Side wall of the electrics bay at one end of a low car-carrying robot. Distances run from the axle toward the nose; heights are above the ground.

- Joins a 15 mm axle-box plate ending at 295 mm to an end plate whose inner face is at 842 mm.
- Stands on a floor plate at height 18; a deck lies on top at 117 and is screwed down at 390 and 810.
- A caster shelf on its inner face, centred at 744, pushes up with 1.1 kN, and with more if its sprung casters reach their stops.
- A cross plate at 361 to 369 presses down with up to 7 kN.
- Motor cables of 8 and 6 mm, with plugs, pass through at 337, height 38; a scanner cable at 600, same height.
- A sensor with an M12 × 1 body looks out at 620, height 95.
- Outdoors, wet and salty.
- 40 a year.

The rail is a cantilever from the axle box, so it is a flat plate on edge: 547 long, 99 high and 8 mm thick, laser-cut from S355 and welded in.

The cable opening near the axle box is the weak section. There the caster's moment is 1.1 kN × 420 mm = 462 N m. Net of the opening the section modulus is about 7,100 mm³, which gives 65 MPa. Against a yield of 355 that leaves room for casters on their stops. The cross plate's load bends the other way.

Both openings are slots of 50 × 24 mm, which pass a plug as well as a cable. They sit low, where the cables run, and leave 67 mm of plate above them.

The sensor screws straight into an M12 × 1 thread through the plate. Two M4 threads, 9 mm deep, in the top edge take the deck's screws, so no flange is needed. Powder coating follows once the frame is welded.

The part in CadQuery (millimetres):

```python
"""Nose rail. Side of the electrics bay; the axle is at y = 0, and the nose lies toward -y"""

from math import radians, tan
import cadquery as cq

DECK = 120
COVER_T = 3
FLOOR_TOP = 18
RAIL_TOP = DECK - COVER_T
PITCH = {3: 0.5, 4: 0.7, 5: 0.8, 6: 1, 8: 1.25, 10: 1.5, 12: 1}  # ISO metric; M12 is the sensors' fine thread
DRILL_POINT = 140
RAIL_T = 8
CHEEK_Y = 295
NOSE_END = 850
NOSE_SCREW_Y = (-390, -810)
MOTOR_SLOT_Y, MOTOR_SLOT_Z, MOTOR_SLOT = 337, 38, (50, 24)  # cable ways
NOSE_SLOT_Y = -600
EYE_Y = 620
EYE_Z = 95


def tap_drill(m):
    return round(m - PITCH[m] + 0.01, 1)


def tap(m, depth):
    """Tapped holes; a blind one is drilled two pitches deeper."""
    r = tap_drill(m) / 2
    drilled = depth + 2 * PITCH[m]
    tip = drilled + r / tan(radians(DRILL_POINT / 2))
    return (
        cq.Workplane("XZ")
        .polyline([(0, 0), (m / 2, 0), (m / 2, -depth), (r, -depth), (r, -drilled), (0, -tip)])
        .close()
        .revolve(360, (0, 0), (0, 1))
    )


part = (
    cq.Workplane("YZ")
    .polyline([
        (RAIL_T - NOSE_END, FLOOR_TOP),
        (-CHEEK_Y, FLOOR_TOP),
        (-CHEEK_Y, RAIL_TOP),
        (RAIL_T - NOSE_END, RAIL_TOP),
    ])
    .close()
    .pushPoints([(-MOTOR_SLOT_Y, MOTOR_SLOT_Z), (NOSE_SLOT_Y, MOTOR_SLOT_Z)])
    .slot2D(*MOTOR_SLOT)
    .pushPoints([(-EYE_Y, EYE_Z)])
    .circle(12 / 2)
    .extrude(RAIL_T / 2, both=True)
)

for y in NOSE_SCREW_Y:
    part = part.cut(tap(4, 9).translate((0, y, RAIL_TOP)))

result = part
```
